The oil of a portable hydraulic puller is kept in a soft rubber bladder round the neck of the tool. Something has to shield it from knocks, sharp edges and dirt. Heights are from the ledge on the body where the shield stands.

- Ledge: 92 mm across, with a register 88.6 mm across and 4 mm high inside it.
- Bladder: 80 mm across at its widest when full, narrowing to 78 mm at the top, which is at about 82 mm.
- A pump barrel rises through the middle. It is 31 mm across up to 104 mm, and 24 mm above that, with an M24 thread for a nut.
- That nut bears at 108 mm and holds the shield down.
- The bladder shrinks by up to 143 cc as the tool is pumped and must not pull a vacuum.
- The shield should be easy to spot on a workshop floor and must stand oil and rain.
- 3,000 a year.

A seamless cup suits this job, and 3,000 a year justify drawing tools. It is deep drawn from 1.5 mm DC01, a soft drawing steel, and painted yellow.

The outside is 92 mm, flush with the ledge. That makes the inside 89 mm, which drops over the 88.6 mm register with 0.2 mm of play all round and leaves 4.5 mm beside the full bladder at its widest.

The cup is about 108 mm high, taller than it is wide. Its blank is over 200 mm across, so it needs a redraw. The top corner has an outside radius of 12 mm, which helps the metal flow and leaves a flat 68 mm across for the nut.

The 24.5 mm centre hole and two 3 mm air holes are pierced after drawing, so they aren't pulled out of shape. The air holes sit in the wall 22 mm below the top and let air follow the shrinking bladder.

CAD program (OpenSCAD, mm):

```openscad
// Cover. Heights count from the lower end of the body; the ledge is the top of the body's head, at HEAD_TOP.

$fn = 96;

HEAD_D = 92;
HEAD_TOP = 176;
COVER_T = 1.5;
COVER_TOP = 284;
COVER_R = 12;
COVER_HOLE = 24.5;
COVER_RIM = HEAD_TOP + 0.1;  // the nut draws it down on the head
AIR_D = 3;
AIR_Z = 262;
AIR_WAYS = [70, 110];

inner = HEAD_D - 2 * COVER_T;
under = COVER_TOP - COVER_T;
inner_r = COVER_R - COVER_T;

eps = 0.01;

// points of an arc about c, from angle a to angle b
function arc(c, r, a, b, n = 24) =
    [for (i = [0:n]) let (t = a + (b - a) * i / n) c + r * [cos(t), sin(t)]];

module shell() {
    rotate_extrude($fn = 192)
        polygon(concat(
            [[HEAD_D / 2, COVER_RIM]],
            arc([HEAD_D / 2 - COVER_R, COVER_TOP - COVER_R], COVER_R, 0, 90),
            [[COVER_HOLE / 2, COVER_TOP], [COVER_HOLE / 2, under]],
            arc([inner / 2 - inner_r, under - inner_r], inner_r, 90, 0),
            [[inner / 2, COVER_RIM]]
        ));
}

module air_hole() {
    translate([HEAD_D / 2 - 2 * COVER_T, 0, AIR_Z])
        rotate([0, 90, 0])
            cylinder(d = AIR_D, h = 2 * COVER_T + eps);
}

difference() {
    shell();
    for (way = AIR_WAYS)
        rotate([0, 0, way]) air_hole();
}
```
